At the elbow end of a robot's lower arm, cables turn into the joint through an open room. Close it with a light, splash-tight cap.

Origin at the elbow axis: x across the arm, z along it, away from the shoulder.

- The arm's milled rim is 204 mm wide. It starts at z = −132 and ends in a half circle of about 102 mm radius round the axis.
- The room inside is 164 mm wide, from z = −108 to 82. Give the cables at least 6 mm more depth round the axis.
- M6 threads: on a 184 mm circle at 22°, 72°, 108° and 158° from x, and at (±92, −44), (±89, −119) and (±59, −124).
- An M10 plug at (−54, 33).

The cap may stand up to 20 mm proud. It swings with the arm, so weight counts, and it will be knocked. 1,500 a year.

A hollow cap with a thick rim is a natural casting. At this volume a sand pattern is enough, and A356 keeps the moving weight down. Only the joint face, the holes and the seats of the screws and plug are machined.

The cap stands 14 mm high over the cable room and is hollowed by 7 mm from below. That gives the cables their extra depth and leaves a 7 mm roof against knocks. The hollow is 160 mm wide, so a 22 mm land remains along each side for sealant and screws. Toward the shoulder there is no hollow, and the cap slopes down to a 5 mm rim.

Cast skin is a poor seat for screw heads, so each gets an 11 mm spot face, 1.5 mm deep. The six high screws then clamp 12.5 mm of metal and the four low ones 3.5 mm. The M10 plug has its own 20 mm seat and is threaded through the roof.

The model, in CadQuery:

```python
"""Arm cap, drawn in the arm's own frame: the elbow axis is at x = 0, z = 870, the joint face at y = 236, and y points out of the room."""

import math
import cadquery as cq

ARM = 870
STOCK = 3  # on machined faces of castings
CLEARANCE, COUNTERBORE = 6.6, 11  # M6


def polar(r, angle, centre=(0, 0)):
    return (centre[0] + r * math.cos(math.radians(angle)), centre[1] + r * math.sin(math.radians(angle)))


def section(level, width, y0, y1, r):
    """A rounded section of the loft, square to z."""
    return cq.Sketch().rect(width, y1 - y0).vertices().fillet(r).moved(cq.Location((0, (y0 + y1) / 2, level)))


PLUG_SPOT = 20
HEAD_RIM = 236
J3_AXIS = (0, ARM)
CAP_SCREWS = [polar(92, a, J3_AXIS) for a in (22, 72, 108, 158)] + [(-92, 826), (92, 826)]
CAP_LOW_SCREWS, CAP_PLUG = [(89, 751), (59, 746), (-59, 746), (-89, 751)], (-54, 903)
CAP_RIM, CAP_HIGH, CAP_SPOT = 5, 14, 1.5

# the raised middle, sloping down to the rim
cap = (
    cq.Workplane("XY")
    .placeSketch(
        section(752, 120, HEAD_RIM - 2, HEAD_RIM + 6, 1),
        section(816, 208, HEAD_RIM - 2, HEAD_RIM + CAP_HIGH, 1),
        section(ARM + 110, 208, HEAD_RIM - 2, HEAD_RIM + CAP_HIGH, 1),
    )
    .loft(ruled=True)
)

rim = cq.Workplane("XY", origin=(0, HEAD_RIM - STOCK, 730)).box(
    220, STOCK + CAP_RIM, ARM + 112 - 730, centered=(True, False, False)
)

# the outline of the head, from the joint face outwards
head_plan = (
    cq.Workplane("XY", origin=(0, HEAD_RIM, 738))
    .box(204, 24, ARM + 102 - 738, centered=(True, False, False))
    .edges("|Y and <Z").fillet(6)
    .edges("|Y and >Z").fillet(101.5)
)

recess = (
    cq.Workplane("XY", origin=(0, 220, 812))
    .box(160, HEAD_RIM + 7 - 220, ARM + 80 - 812, centered=(True, False, False))
    .edges("|Y and <Z").fillet(14)
    .edges("|Y and >Z").fillet(79)
    .faces(">Y").edges().fillet(4)
)

cap = cap.union(rim).intersect(head_plan).cut(recess)

# the heads bear on spot faces, under the cast skin
cap = (
    cap.copyWorkplane(cq.Workplane("ZX", origin=(0, HEAD_RIM + CAP_HIGH, 0)))
    .pushPoints([(z, x) for x, z in CAP_SCREWS])
    .cboreHole(CLEARANCE, COUNTERBORE, CAP_SPOT)
)
cap = (
    cap.copyWorkplane(cq.Workplane("ZX", origin=(0, HEAD_RIM + CAP_RIM, 0)))
    .pushPoints([(z, x) for x, z in CAP_LOW_SCREWS])
    .cboreHole(CLEARANCE, COUNTERBORE, CAP_SPOT)
)

# plug
result = (
    cap.copyWorkplane(cq.Workplane("ZX", origin=(0, HEAD_RIM + CAP_HIGH, 0)))
    .pushPoints([(CAP_PLUG[1], CAP_PLUG[0])])
    .cboreHole(10, PLUG_SPOT, CAP_SPOT)
)
```
